Two side walls hold up a drawer locker in a trailer, 600 mm wide, 372 mm deep and 525 mm high. One design should serve left and right.

Measured from the locker's front and the floor:
- Two drawer slides, 12.7 mm deep, fixed by M4 screws at 85 and 265 mm, at heights 147.5 and 361.5 mm. A drawer carries 15 kg, with its centre 58 mm outside the front when open.
- Lock guides on one wall: small screws 10 mm back, at 230.5, 246.5, 444.5 and 460.5 mm.
- A 4.5 kg charger on the other wall: M6 at 74 and 298 mm, heights 230 and 430 mm.
- An earth stud, M4.
- A 1.5 mm top sheet is riveted on last, through 5 mm holes 17 mm in from each side, at 50 and 322 mm; a back panel is spot-welded on.
- The plywood floor takes screws driven from above, before the top goes on. Its pilot holes lie 74 mm in from each side, at 50 and 322 mm.
- 50 a year; light weight matters.

The load is small. With its own 3 kg or so, an open drawer puts 88 N on each slide, about 148 mm ahead of the front screw; with 180 mm between screws that one takes 160 N, or 27 MPa of bearing in 1.5 mm sheet. So 1.5 mm 5052 will do, laser-cut and bent, and it saves weight over steel.

The wall is a channel. A 28 mm lip at the top carries the top sheet, and an 85 mm foot turns inward on the floor. The floor screws sit 74 mm in, where a driver drops straight past the lip and the slides.

To serve on both sides, the wall is turned half round about the vertical, which swaps front and back. The slide holes are therefore cut twice, mirrored about the middle. The charger's holes are symmetrical already, the earth hole is central at 90 mm up, and the guide holes simply stay empty on one wall.

The length is 365 mm, which leaves 3.5 mm at each end for the top's front band and the back.

CAD program (CadQuery, mm):

```python
"""Locker side. Origin at the middle of its outer foot, so that it serves on either side."""

import cadquery as cq

RIVET_HOLE = 5
CHARGER_Z = 330
CHARGER_SIZE = (200, 300, 140)
EAR = 12
CABINET_HALF = 186
CABINET_DEPTH = 600
CABINET_HEIGHT = 525
CABINET_T = 1.5
CABINET_LIP = 28
DRAWER_PITCH = 107
DRAWER_SIDE = 84
DRAWER_Z = [415 - k * DRAWER_PITCH for k in range(2)]  # slide heights in the cabinet beside the locker; the locker's own follow from the first
GUIDE_Z = 23
GUIDE_SCREW_Y = 10
GUIDE_SCREW_Z = (7, 23)
DRAWER_SLIDE_LENGTH = 550
DRAWER_SLIDE_Y = (CABINET_DEPTH - DRAWER_SLIDE_LENGTH) / 2
LOCKER_HALF = CABINET_DEPTH / 2
LOCKER_DEPTH = 2 * CABINET_HALF
LOCKER_FOOT = 85
LOCKER_FIX_X, LOCKER_SCREW_X, LOCKER_FIX_Y, LOCKER_EARTH_Z = LOCKER_HALF - 17, LOCKER_HALF - LOCKER_FOOT + 11, (50, LOCKER_DEPTH - 50), 90
LOCKER_SLIDE_Y = (60, 240)
LOCKER_DRAWER = (340, 190)
LOCKER_Z = [DRAWER_Z[0] - DRAWER_PITCH / 2 - 2 * k * DRAWER_PITCH for k in range(2)]
LOCKER_LEVELS = [z + (LOCKER_DRAWER[1] - DRAWER_SIDE) / 2 for z in LOCKER_Z]
SIDES = (-1, 1)


def grid(us, vs):
    return [(u, v) for u in us for v in vs]


def ear_bolts(at, size):
    return grid([at[0] + s * (size[0] / 2 + EAR) for s in SIDES], [at[1] + s * size[1] / 3 for s in SIDES])


CHARGER_BOLTS = ear_bolts((LOCKER_DEPTH / 2, CHARGER_Z), CHARGER_SIZE)
LOCKER_GUIDE_SCREWS = [(GUIDE_SCREW_Y, z + GUIDE_Z + up) for z in LOCKER_LEVELS for up in GUIDE_SCREW_Z]
LOCKER_SLIDE_HOLES = grid([DRAWER_SLIDE_Y + y for y in LOCKER_SLIDE_Y], LOCKER_Z)

top, mid = CABINET_HEIGHT - CABINET_T, LOCKER_DEPTH / 2

# Sheet of thickness CABINET_T, bent at an inside radius of CABINET_T
side = (
    cq.Workplane("XZ")
    .moveTo(-LOCKER_FOOT, 0)
    .lineTo(-2 * CABINET_T, 0)
    .tangentArcPoint((0, 2 * CABINET_T), relative=False)
    .lineTo(0, top - 2 * CABINET_T)
    .tangentArcPoint((-2 * CABINET_T, top), relative=False)
    .lineTo(-CABINET_LIP, top)
    .lineTo(-CABINET_LIP, top - CABINET_T)
    .lineTo(-2 * CABINET_T, top - CABINET_T)
    .tangentArcPoint((-CABINET_T, top - 2 * CABINET_T), relative=False)
    .lineTo(-CABINET_T, 2 * CABINET_T)
    .tangentArcPoint((-2 * CABINET_T, CABINET_T), relative=False)
    .lineTo(-LOCKER_FOOT, CABINET_T)
    .close()
    .extrude(mid - 2 * CABINET_T - 0.5, both=True)
)

# Holes in the web
web = cq.Workplane("YZ")
slide_holes = [(s * (y - mid), z) for s in SIDES for y, z in LOCKER_SLIDE_HOLES] + [(0, LOCKER_EARTH_Z)]
side = side.cut(web.pushPoints(slide_holes).circle(4.5 / 2).extrude(-CABINET_T))
side = side.cut(web.pushPoints([(y - mid, z) for y, z in CHARGER_BOLTS]).circle(6.6 / 2).extrude(-CABINET_T))
side = side.cut(web.pushPoints([(y - mid, z) for y, z in LOCKER_GUIDE_SCREWS]).circle(3.2 / 2).extrude(-CABINET_T))

# Holes in the foot and the lip
side = side.cut(
    cq.Workplane("XY")
    .pushPoints([(LOCKER_SCREW_X - LOCKER_HALF, y - mid) for y in LOCKER_FIX_Y])
    .circle(5.3 / 2)
    .extrude(CABINET_T)
)
side = side.cut(
    cq.Workplane("XY")
    .workplane(offset=top)
    .pushPoints([(LOCKER_FIX_X - LOCKER_HALF, y - mid) for y in LOCKER_FIX_Y])
    .circle(RIVET_HOLE / 2)
    .extrude(-CABINET_T)
)

result = side
```
